Cooling air enters a chiller through its front door, which also guards a finned coil 17 mm behind the door's outer face. Design that door, for 300 chillers a year.

The opening is 322 mm wide between two corner posts. It runs from the floor plate up to a fixed panel 484 mm higher. Two M6 nuts sit in the frame behind, 434 mm above the floor plate and 12 mm in from each post. A magnet on the floor plate, centred and up to 13 mm high, holds the lower edge. An earth stud with a 12 mm flange will be welded to the inside near the top.

At least 0.035 m² must be open to the air. The door comes off for cleaning, so one person should lift it with one hand, and it has to survive knocks from passing trolleys.

Air area and stiffness compete for the same sheet. I take 1.5 mm DC01, laser-cut to 320 × 482 mm, which leaves 1 mm at each post and 2 mm at the top. Its lower edge rests on the floor plate.

A field of 22 × 33 round holes, 8 mm each, opens 726 × 50.3 mm² = 0.0365 m². A pitch of 11.6 mm both ways leaves webs of 3.6 mm. Round holes keep the sheet tied together in both directions, which long slots would not.

The door's work as a guard sets the size of the holes. With 12.5 mm, 322 holes would open 0.040 m², but a test finger is 12 mm thick: it would pass with 0.5 mm to spare and reach the sharp fins. A hole of 8 mm admits only a fingertip. ISO 13857 asks for 5 mm between such a hole and the danger, and the coil lies 17 mm behind the outer face.

The border stays plain where it has work to do. The top band, nearly 77 mm high, takes the two 6.6 mm screw holes and the earth stud. The bottom band, 26 mm, gives the magnet solid steel to grip. With the magnet below, two screws are enough, and the door lifts away once they are out. It is coated after the stud is welded on.

The part in build123d (millimetres):

```python
"""Chiller door, placed as in the cabinet: x from the cabinet's left side, y inward from the door's outer face, z up from the ground. The floor plate's top is at z = 76."""

import math
from build123d import *

CLEAR = {3: 3.4, 4: 4.5, 5: 5.5, 6: 6.6, 8: 9, 10: 11, 16: 18}
SKIN_T = 1.5
FLOOR_T = 6
CASTOR_H = 70
POST = 26
CHILLER = (374, 360, 705)
GRILLE = (22, 33)
GRILLE_PITCH = (11.6, 11.6)
GRILLE_D = 8  # stops a finger short of the coil
DOOR_TOP = 558
CUT = Mode.SUBTRACT
PLANES = {"x": Plane.YZ, "y": Plane.XZ, "z": Plane.XY}


def spot(axis, at, level):
    return {"x": (level, *at), "y": (at[0], level, at[1]), "z": (*at, level)}[axis]


def outline(*points):
    """A polygon; a third number rounds its corner."""
    runs = []
    for before, here, after in zip(points[-1:] + points[:-1], points, points[1:] + points[:1]):
        p = Vector(here[:2])
        u, v = (Vector(before[:2]) - p).normalized(), (Vector(after[:2]) - p).normalized()
        if len(here) > 2 and here[2]:
            half = math.acos(u.dot(v)) / 2
            runs.append([p + u * here[2] / math.tan(half), p + (u + v).normalized() * here[2] * (1 / math.sin(half) - 1), p + v * here[2] / math.tan(half)])
        else:
            runs.append([p])
    return closed(runs)


def closed(runs):
    """The face inside points and three-point arcs, which straight lines join."""
    edges = []
    for run, following in zip(runs, runs[1:] + runs[:1]):
        if len(run) == 3:
            edges.append(Edge.make_three_point_arc(*run))
        if (Vector(run[-1]) - Vector(following[0])).length > 1e-6:
            edges.append(Edge.make_line(run[-1], following[0]))
    return Face(Wire(edges))


def disc(d, at=(0, 0)):
    return Face(Wire.make_circle(d / 2, Plane((*at, 0))))


def span(u0, u1, v0, v1, r=0):
    return outline((u0, v0, r), (u1, v0, r), (u1, v1, r), (u0, v1, r))


def pad(sketch, axis, a, b, mode=Mode.ADD):
    """Extrudes a sketch, or several, from level a to level b."""
    faces = sketch if isinstance(sketch, list) else [sketch]
    add([extrude(Pos(spot(axis, (0, 0), a)) * (PLANES[axis] * f), abs(b - a), spot(axis, (0, 0), math.copysign(1, b - a)), mode=Mode.PRIVATE) for f in faces], mode=mode)


FLOOR_TOP = CASTOR_H + FLOOR_T


def panel_screws(size):
    return [(x, z) for z in (130, 510) for x in (POST + 12, size[0] - POST - 12)]


def cabinet_panel(size, low, high, openings):
    with BuildPart() as panel:
        pad(span(POST + 1, size[0] - POST - 1, low, high, 1.5), "y", 0, SKIN_T)
        pad(openings, "y", -1, 3, CUT)
    return panel.part


holes = [disc(GRILLE_D, (CHILLER[0] / 2 + (i - (GRILLE[0] - 1) / 2) * GRILLE_PITCH[0], 106 + k * GRILLE_PITCH[1])) for i in range(GRILLE[0]) for k in range(GRILLE[1])]

result = cabinet_panel(CHILLER, FLOOR_TOP, DOOR_TOP, holes + [disc(CLEAR[6], p) for p in panel_screws(CHILLER)[2:]])
```
